- Closes the back of a benchtop machine's base and keeps three loose deck panels from sliding out.
- Datum: middle of the machine, underside of the frame.
- It bolts to the rear ends of two side members, whose M6 threads lie at 325 mm either side of the middle, at heights 15 and 39. Their outer faces are 680 apart, and they are 57 high.
- The panels are 1.5 thick with their undersides at 53.4; their rear edges stop just short of this piece.
- It may stand out 25 mm to the rear.
- Below it hangs the sheet tray of the electrics. The tray's rear wall stands 14 mm behind the side members' ends, and its top edge lies 0.5 below the datum.
- It comes off for every job on the electrics, with a hex key.
- The machine runs on 230 V, and the rail is earthed through its screws: a serrated washer under each head, 10 across and 0.7 thick, bites through the anodising.
- People will lift the machine's rear by it: 300 N at mid-span.
- Indoors.
- 300 a year.

A box section suits a piece that is both a cover and a lifting edge. Sawn from 6063 profile, it is 20 x 57 mm with 3 mm walls, and 680 long to finish flush with the side members. Its height covers the panels' edges, which end at 54.9.

Lifted in the middle between its screws, it bends with 300 x 650 / 4 = 48,750 N mm. The section's second moment is 154,000 mm⁴, so the stress is 9 MPa, far below what the alloy takes. The walls could be thinner for strength alone.

Its underside alone would give the hands too little to hold: the tray's wall leaves only 20 - 14 = 6 mm of it free, and fingers need 15 or more. The rear wall therefore has two hand slots, each 110 long and 30 high, centred 80 mm either side of the middle. Their upper edges lie at height 53.5, half a millimetre below the underside of the top wall, so that the cutter never thins it. Their outer edges are rounded to 1 mm, and the inner ones are broken by hand. Fingers reach 17 mm in under the top wall, which bears 150 N a hand at 150 x 17 x 6 / (110 x 3²) = 15 MPa. The rail's own bending stress at the slots stays below 15 MPa, though they leave its section lopsided.

Each of the four M6 screws enters an 11 mm hole in the rear wall and clamps only the front wall. The hollow section is therefore never squeezed, short screws do, and the heads lie sunk inside. The serrated washers pass through the same 11 mm holes, and must go back with the screws each time, or the rail may lose its earth. Apart from the hand slots, and breaking the edges of its ends, nothing else is machined.

The part in build123d (millimetres):

```python
"""Rear rail."""

from build123d import *

UP = (0, 0, 1)
LEFT = (-1, 0, 0)
RIGHT = (1, 0, 0)
BACK = (0, 1, 0)
CUT = Mode.SUBTRACT
CLEAR = {2.5: 2.9, 3: 3.4, 4: 4.5, 5: 5.5, 6: 6.6, 8: 9}
HEAD_BORE = {3: 6.5, 4: 8, 5: 9.5, 6: 11, 8: 14}
BASE_W = 680
SIDE_W = 30
SIDE_H = 57
SIDE_X = (BASE_W - SIDE_W) / 2
SIDE_PORTS = (15, 39)
REAR_D, REAR_WALL = 20, 3
HAND_SLOT_X, HAND_SLOT_L, HAND_SLOT_ZS = 80, 110, (23.5, 53.5)  # the cutter stays 0.5 clear of the top wall
HAND_SLOT_R, HAND_SLOT_EDGE = 10, 1  # corners; rounding of the outer edges


def both(half, about=0):
    return (about - half, about + half)


def spots(xs, ys, zs, way=UP):
    """Places on a face that looks along way: one for each x, y and z."""
    xs, ys, zs = (v if isinstance(v, (tuple, list)) else (v,) for v in (xs, ys, zs))
    across = BACK if way in (LEFT, RIGHT) else RIGHT
    return [Plane((x, y, z), across, way).location for x in xs for y in ys for z in zs]


def patch(xs, ys, mode=Mode.ADD, radius=0):
    width, height = abs(xs[1] - xs[0]), abs(ys[1] - ys[0])
    with Locations((sum(xs) / 2, sum(ys) / 2)):
        RectangleRounded(width, height, radius, mode=mode) if radius else Rectangle(width, height, mode=mode)


def drill(places, d, depth):
    with Locations(*places):
        Cylinder(d / 2, depth, align=(Align.CENTER, Align.CENTER, Align.MAX), mode=CUT)


def counterbore(places, screw, depth, sink):
    drill(places, CLEAR[screw], depth)
    drill(places, HEAD_BORE[screw], sink)


def rear_rail_section():
    with BuildSketch() as section:
        patch((0, REAR_D), (0, SIDE_H), radius=1)
        patch((REAR_WALL, REAR_D - REAR_WALL), (REAR_WALL, SIDE_H - REAR_WALL), CUT, radius=1)
    return section.sketch


with BuildPart() as rail:
    with BuildSketch(Plane.YZ):
        add(rear_rail_section())
    extrude(amount=BASE_W / 2, both=True)
    with BuildSketch(Plane.XZ.offset(-REAR_D)):  # hand slots, to lift the machine by
        for x in both(HAND_SLOT_X):
            patch(both(HAND_SLOT_L / 2, x), HAND_SLOT_ZS, radius=HAND_SLOT_R)
    extrude(amount=REAR_WALL + 1, mode=CUT)  # through the wall and the profile's inner radius
    rear = rail.faces().sort_by(Axis.Y)[-1]
    fillet([edge for slot in rear.inner_wires() for edge in slot.edges()], HAND_SLOT_EDGE)
    counterbore(spots(both(SIDE_X), REAR_D, SIDE_PORTS, BACK), 6, REAR_D, REAR_D - REAR_WALL)

result = rail.part
```
